To keep a mower's cutting deck level, this link makes a rear lever copy the front one, with their pins 390 mm apart. At each end it screws into a standard M8 fork that measures 48 mm from pin to end face and has 16 mm of thread, secured by a 4 mm lock nut. If the deck jams, the lift can put 1,020 N through it, normally as a pull but possibly as a push when the deck strikes ground; 2,000 are needed a year for outdoor work, and the length must be adjustable on assembly.

With each fork screwed on by 14 mm, the rod comes out at 390 − 2 × 34 = 322 mm. I turn it from 10 mm bright C45 bar, cutting an M8 thread 24 mm long at each end. Fork and nut use 18 mm of that, which leaves 6 mm, and each fork can go on 2 mm further before its own thread is full. With its pin out, half a turn of one fork changes the length by 0.6 mm.

The pull is light work: 1,020 N on the M8 stress area of 36.6 mm² is 28 MPa. Pushing decides the diameter. A 10 mm rod pinned over 390 mm buckles at about 6,700 N, more than six times the load. The ends are chamfered so the forks start easily, and the threads are masked when the rod is painted.

CAD program (build123d, mm):

```python
"""Tie rod."""

from build123d import *

PIVOT_X = (-310, 80)
FORK_L = 48
TIE_D, TIE_THREAD, TIE_THREAD_L, TIE_IN = 10, 8, 24, 14
TIE_L = PIVOT_X[1] - PIVOT_X[0] - 2 * (FORK_L - TIE_IN)


def outline(points, radii=0, plane=Plane.XY):
    """A polygon with rounded corners: one radius for all, or one for each."""
    radii = radii if isinstance(radii, (tuple, list)) else [radii] * len(points)
    turning = sum(a[0] * b[1] - a[1] * b[0] for a, b in zip(points, [*points[1:], points[0]]))
    with BuildSketch(plane) as sketch:
        Polygon(*(points if turning > 0 else points[::-1]), align=None)
        for point, radius in zip(points, radii):
            if radius:
                fillet(sketch.vertices().sort_by_distance((*point, 0))[0], radius)
    return sketch.sketch


def half_section(points, radii=0):
    """Radius and height of a round piece, to revolve about z."""
    return outline(points, radii, Plane.XZ)


TIE_END = ((TIE_THREAD / 2 - 0.8, 0), (TIE_THREAD / 2, 0.8), (TIE_THREAD / 2, TIE_THREAD_L), (TIE_D / 2, TIE_THREAD_L + 1))

with BuildPart() as rod:
    revolve(half_section([(0, 0), *TIE_END, *[(r, TIE_L - z) for r, z in TIE_END[::-1]], (0, TIE_L)]), Axis.Z)

result = rod.part
```
